- Central deck of a quadcopter: four rotor arms are clamped under it, and the electronics stand on it. 3,000 a year.
- Datum: aircraft centre, x sideways, nose toward −y.
- Arms: 17.5 mm wide, at 35.4° to x. Each has M3 screws at (±15.5, ±32) and (±35.1, ±45.9), driven from below.
- Hexagon posts, M3, 5 mm across flats, stand at (±15.5, ±32), (±18.5, −102) and (±15.5, 103).
- Circuit boards: four M3 screws on a 30.5 mm square at the centre, also driven from below.
- Two heat pads, 12 x 23 mm, rest at (±15, 0). The plate must spread their heat.
- Video transmitter: M2 on a 25 mm square at (0, 82).
- Cable ties hold a 16 mm wide receiver at y = −47 and a 12.5 mm capacitor at y = 55.
- A camera lens, 14.8 mm across, turns about (0, −83.5), 17.5 mm above the plate. It reaches 21.3 mm out and may swing 40° down while it is being set.
- Each arm lifts with 38 N, 181.5 mm out from its inner screw.

The plate has to hold threads, spread heat and take the prying of four arms. Aluminium 6061-T6 does all three and is soft enough for clinched nuts. It is laser-cut from 2.28 mm sheet and anodised.

Eight nuts sit at the outer arm screws and the board screws, so these screws need no spanner above the plate. Their 4.2 mm holes are drilled after cutting. The posts' holes are 3.2 mm and the transmitter's 2.2 mm.

Lobes follow the arms to 8 mm past their outer screws, which makes the plate about 91 mm wide there. Radii of 6.5 mm ease the inner corners where the lobes meet the 46 mm body. Three windows lighten the plate. The middle one is only 12 mm wide, which leaves 3 mm of metal before each heat pad. At the nose a 28 mm notch gives the lens its room. Four slots of 2.6 x 5.5 mm take the ties.

The model, in build123d:

```python
"""Main plate."""

import math
from build123d import *

MOTOR_X, MOTOR_Y = 163.5, 137
CORNERS = [(-1, -1), (1, -1), (1, 1), (-1, 1)]  # front right, front left, rear left, rear right
M3_CLEAR, M2_CLEAR = 3.2, 2.2
LOWER_T = 2.28
ARM_W = 17.5
MAIN_T = LOWER_T
BODY_W = 46
NOSE_POST, MID_POST, TAIL_POST = (18.5, -102), (15.5, 32), (15.5, 103)
FORK_R = BODY_W / 2 - NOSE_POST[0]
NOSE_NOTCH_Y = -92
TOP_TAIL_Y = 100.5
MAIN_TAIL = (18, 108.5)
WAIST = (21, 18)
STACK = 30.5  # standard flight stack pattern, M3
MAIN_WINDOWS = [(-73, 30, 22), (0, 12, 40), (82, 19, 19)]  # y, width, length
TIE_SLOT, WINDOW_CORNER = (2.6, 5.5), 5
PRESS_NUT_HOLE = 4.2  # standard for a self-clinching nut M3
ARM_ANGLE = math.degrees(math.atan2(MOTOR_Y - MID_POST[1], MOTOR_X - MID_POST[0]))
ARM_SPAN = math.hypot(MOTOR_X - MID_POST[0], MOTOR_Y - MID_POST[1])
ARM_BOLT = 24 - ARM_SPAN  # places along an arm count from the motor, outward
LOBE_END = ARM_BOLT + 8
VTX_HOLES = 25
VTX_Y = MAIN_WINDOWS[-1][0]
RECEIVER, RECEIVER_Y = (16, 20, 4.5), -47
CAP_D, CAP_L, CAP_Y = 12.5, 20, 45
CAP_TIE_Y = CAP_Y + CAP_L / 2


def pair(x, y):
    return [(-x, y), (x, y)]


def four(x, y):
    return [(a * x, b * y) for a, b in CORNERS]


def on_arm(along, across=0):
    """A place on the rear left arm, in the frame; across counts toward the tail."""
    c, s = math.cos(math.radians(ARM_ANGLE)), math.sin(math.radians(ARM_ANGLE))
    return MOTOR_X + along * c - across * s, MOTOR_Y + along * s + across * c


def arm_edge_y(x):
    """Where a rear arm's aft edge passes x."""
    x0, y0 = on_arm(0, ARM_W / 2)
    return y0 + (x - x0) * math.tan(math.radians(ARM_ANGLE))


def outline(corners):
    """A face through corners (x, y, radius), anticlockwise."""
    with BuildSketch(mode=Mode.PRIVATE) as face:
        Polygon(*[c[:2] for c in corners], align=None)
        for x, y, radius in corners:
            if radius:
                fillet(face.vertices().sort_by_distance((x, y, 0))[0], radius)
    return face.sketch


def both_sides(half):
    return half + [(-x, y, r) for x, y, r in reversed(half)]


MID_POSTS, END_POSTS = four(*MID_POST), pair(*NOSE_POST) + pair(*TAIL_POST)
ARM_BOLTS, STACK_POSTS = four(*on_arm(ARM_BOLT)), four(STACK / 2, STACK / 2)
VTX_SCREWS = [(x, VTX_Y + y) for x, y in four(VTX_HOLES / 2, VTX_HOLES / 2)]
TIE_SLOTS = pair((RECEIVER[0] + TIE_SLOT[0]) / 2, RECEIVER_Y) + pair((CAP_D + TIE_SLOT[0]) / 2, CAP_TIE_Y)
NOSE = [(NOSE_POST[0] - FORK_R, NOSE_NOTCH_Y, 1.5), (NOSE_POST[0] - FORK_R, NOSE_POST[1] - FORK_R, FORK_R - 0.1),
        (BODY_W / 2, NOSE_POST[1] - FORK_R, FORK_R - 0.1)]
REAR_LOBE = [(*WAIST, 6), (*on_arm(LOBE_END, -ARM_W / 2), 4), (*on_arm(LOBE_END, ARM_W / 2), 3)]
LOBES = [(x, -y, r) for x, y, r in reversed(REAR_LOBE)] + REAR_LOBE

side, crotch = BODY_W / 2, arm_edge_y(BODY_W / 2)
half = NOSE + [(side, -crotch, 6.5)] + LOBES + [(side, crotch, 6.5), (side, TOP_TAIL_Y, 4), (*MAIN_TAIL, 3)]
with BuildPart() as plate:
    with BuildSketch():
        add(outline(both_sides(half)))
        for y, width, length in MAIN_WINDOWS:
            with Locations((0, y)):
                RectangleRounded(width, length, WINDOW_CORNER, mode=Mode.SUBTRACT)
        with Locations(*TIE_SLOTS):
            SlotOverall(TIE_SLOT[1], TIE_SLOT[0], rotation=90, mode=Mode.SUBTRACT)
    extrude(amount=MAIN_T)
    with Locations(*MID_POSTS, *END_POSTS):
        Hole(M3_CLEAR / 2)
    with Locations(*ARM_BOLTS, *STACK_POSTS):
        Hole(PRESS_NUT_HOLE / 2)
    with Locations(*VTX_SCREWS):
        Hole(M2_CLEAR / 2)

result = plate.part
```
